- Holds four wire-cutting terminals upright on a circuit board and guides the wires into them.
- Datum: board surface under the block's centre. Wires run across the block; the terminals stand in a row along it, pitch 3.81 mm.
- Each terminal is a plate 0.6 mm thick, 4.5 mm wide and 10.8 mm tall, with two legs that spread as a wire enters. Below z 1.5 it narrows to a 2.0 mm shank with 0.1 mm teeth at z 0.7, and its tail is soldered into the board.
- Wires: copper 0.40 to 0.64 mm, insulated to 1.1 to 1.5 mm. They must rest at least 7 mm up, and the insulation must be held.
- An ordinary punch-down tool pushes from above with up to 150 N.
- Room: the next block along has its centre 17.8 mm away; a parallel one is 14 mm to the side.
- UL 94 V-0, dry indoor use, 480,000 a year.

Set square to the wires, 4.5 mm plates would overlap on a 3.81 mm pitch. Turned by 45°, they leave 3.81 x cos 45° - 1.2 = 1.5 mm of plastic between their pockets at the floor. The block is moulded in PC V0, a stiff plastic, and all its hollows open up or down, so the mould needs no side cores.

It measures 6 x 17.2 x 13 mm, which leaves 0.6 mm to the next block along.

Each pocket is 1.2 mm wide and gives the plate 0.3 mm on each face. The legs can spread until the walls back them. Below it, a 1.96 mm seat grips the 2.0 mm shank, and a wider step underneath catches the teeth.

The wire slots flare at the top and end at z 7.5, where the floor stops the wire and the tool. Only the two ends of a slot, about 0.7 mm long and 1.0 mm wide, pinch the insulation. Between them the slot is 1.6 mm wide, so the wire goes in with less force.

CAD program (CadQuery, mm):

```python
"""Terminal block."""

from math import radians, tan
import cadquery as cq

DRAFT, CORE_R = 0.5, 0.25  # on mouldings
PLAY = 0.1
GRIP, TOOTH, TOOTH_L = 0.04, 0.1, 0.7  # blades sit tight and bite into the plastic
BLOCK_W, BLOCK_L, BLOCK_H, BLOCK_FLOOR = 6, 17.2, 13, 1.5
WAY_Y = [(i - 1.5) * 3.81 for i in range(4)]
WAY_W, WAY_Z, WAY_FLARE, POCKET_W = 1, 7.5, 0.8, 1.2
WAY_ROOM, JAW_T = 1.6, 0.8  # only two thin jaws pinch the insulation
BLADE_T = 0.6
BLADE_W = 4.5
BLADE_ANGLE = 45
SHANK_W = 2


def core(z, width, height, length):
    """A core with draft: its tip stands at height z, and it widens upwards."""
    profile = cq.Sketch().rect(width, height).vertices().fillet(CORE_R)
    return cq.Workplane(origin=(0, 0, z)).placeSketch(profile).extrude(length, taper=-DRAFT)


flare_z = BLOCK_H - 1.5 * WAY_FLARE
way = [(WAY_W / 2, WAY_Z), (WAY_W / 2 + (flare_z - WAY_Z) * tan(radians(DRAFT)), flare_z), (WAY_W / 2 + WAY_FLARE, BLOCK_H)]
pocket = core(BLOCK_FLOOR, BLADE_W + 0.3, POCKET_W, BLOCK_H)
room = core(WAY_Z, BLOCK_W - 2 * JAW_T, WAY_ROOM, BLOCK_H)

# wire slots
slot = (
    cq.Workplane("YZ")
    .polyline(way + [(-y, z) for y, z in reversed(way)])
    .close()
    .extrude(BLOCK_W, both=True)
)

# a pocket that stops a blade's legs before they set, over a tight seat and a step for its teeth
seat = (
    pocket
    .union(cq.Workplane().box(SHANK_W - GRIP, BLADE_T, BLOCK_FLOOR, centered=(True, True, False)))
    .union(cq.Workplane().box(SHANK_W + 4 * TOOTH, BLADE_T, TOOTH_L + PLAY, centered=(True, True, False)))
    .rotate((0, 0, 0), (0, 0, 1), BLADE_ANGLE)
)

block = cq.Workplane().rect(BLOCK_W, BLOCK_L).extrude(BLOCK_H, taper=DRAFT)
for y in WAY_Y:
    for tool in (slot, room, seat):
        block = block.cut(tool.translate((0, y, 0)))

result = block
```
